A switch tray slides into a rack and has to lock there by itself. On each side it has a flat spring leaf, 18 mm wide; design the tooth that stands on it.

Zero is the front edge of the latch window in the rack's post, counted toward the rear. The window is 14 long and 18 high, in 2 mm steel. The leaf's outer face lies 3 mm inside the post's inner face, give or take 1 mm as the tray shifts sideways. The leaf has two 3.4 mm holes at 4.2, one 3 mm above its middle and one 3 below, and is reached from inside with a screwdriver. The tooth stands through a slot in the tray's side that runs from -0.4 to 18.6 and is 13 high.

Going in, the post must push the tooth aside. When the tray is pulled, the tooth must hold until someone draws the leaf in. It rubs on painted steel at each swap. 2,000 a year.

Two faces do the work: a square one that holds and a slope that gives way. Both come from flat bar, 12 x 6 mm, with one square cut and one mitre, so sawing is all the shaping it needs. Stainless steel 304 needs no coating that would rub off.

Standing 6 mm high on the leaf, it enters the window by 3 mm, and still by 2 when the tray leans away. The square face sits at 1.2, which leaves that much play before it meets the window's edge.

Behind a 5.5 mm land the ramp falls at 30 degrees, for a length of 15.9 mm in all. At the post's face the tooth is 10.7 mm long and ends at 11.9, inside the 14 mm window. Its height of 12 leaves 3 mm above and below.

Two M3 threads go through the land, so the screws come from inside, through the leaf. The edges are tumbled.

The part in CadQuery (millimetres):

```python
"""Pawl. Stands on the leaf, at x = 0: a ramp to go in, and a square face that holds.
y counts rearward from the rack's front; the window's front edge, zero in the brief, is at y = 207 (LATCH)."""

from math import radians, tan
import cadquery as cq

SIDES = (-1, 1)
FRONT = 195  # front of the post and of the tray
LATCH = FRONT + 12
PAWL_W, PAWL_H, PAWL_LAND, PAWL_RAMP, PAWL_Y = 12, 6, 5.5, 30, LATCH + 1.2
PAWL_L = PAWL_LAND + PAWL_H / tan(radians(PAWL_RAMP))
PAWL_SCREWS = [(PAWL_Y + 3, s * PAWL_W / 4) for s in SIDES]

screws = cq.Workplane("YZ").pushPoints(PAWL_SCREWS).circle(3 / 2).extrude(PAWL_H)  # M3

pawl = (
    cq.Workplane("XY", origin=(0, PAWL_Y, 0))
    .polyline([(0, 0), (PAWL_H, 0), (PAWL_H, PAWL_LAND), (0, PAWL_L)])
    .close()
    .extrude(PAWL_W / 2, both=True)
    .cut(screws)
)

result = pawl
```
